Dust should not get into a cabinet lock while the key is out. A small slide closes the keyway and must give way to the key by itself. 100,000 a year.

Measured from the key's centre plane, along the direction of sliding:
- Keyway: 2.5 mm across that direction's centre (±1.25), 7.3 mm long.
- Bed under the lock's cap: 9.1 mm wide and 3.15 mm high, from −1.25 mm onward.
- Stroke: 2.5 mm, against a coil spring 2 mm in diameter on the far side.
- Key: 2 mm thick, bevelled to a tip 0.6 mm thick, pushed straight in.
- The parts are greased, but the slide must still move if friction rises to 0.4.

The key pushes at right angles to the slide's travel, so the slide needs a ramp. With friction on both ramp and bed, a ramp of angle A moves as long as friction stays below tan(A/2). At 51° that is 0.48, above the 0.4 asked for.

The ramp rises from a 0.2 mm nose to the full 3 mm height over 2.3 mm. The key's tip ends 0.3 mm past centre, so it lands on the ramp with 0.7 mm to spare; a much steeper ramp would let it strike the flat top.

The block is 3.25 mm long and 8.8 mm wide. It covers the keyway by 0.75 mm at each end, with 0.15 mm of play at each side of its bed. It is a chromed zinc die casting, which gives the ramp without machining.

The model, in CadQuery:

```python
"""Shutter."""

from math import radians, tan
import cadquery as cq

draft_angle = 1
shutter_x = (-1.25, 2)
shutter_w = 8.8
shutter_h = 3
shutter_nose = 0.2
shutter_angle = 51

x0, x1 = shutter_x
body = (
    cq.Workplane("XY")
    .center((x0 + x1) / 2, 0)
    .rect(x1 - x0, shutter_w)
    .extrude(shutter_h, taper=draft_angle)
)

# ramp for the key's tip
ramp = (
    cq.Workplane("XZ")
    .polyline([
        (x0, shutter_nose),
        (x0 + (shutter_h - shutter_nose) / tan(radians(shutter_angle)), shutter_h),
        (x0, shutter_h),
    ])
    .close()
    .extrude(shutter_w, both=True)
)

result = body.cut(ramp)
```
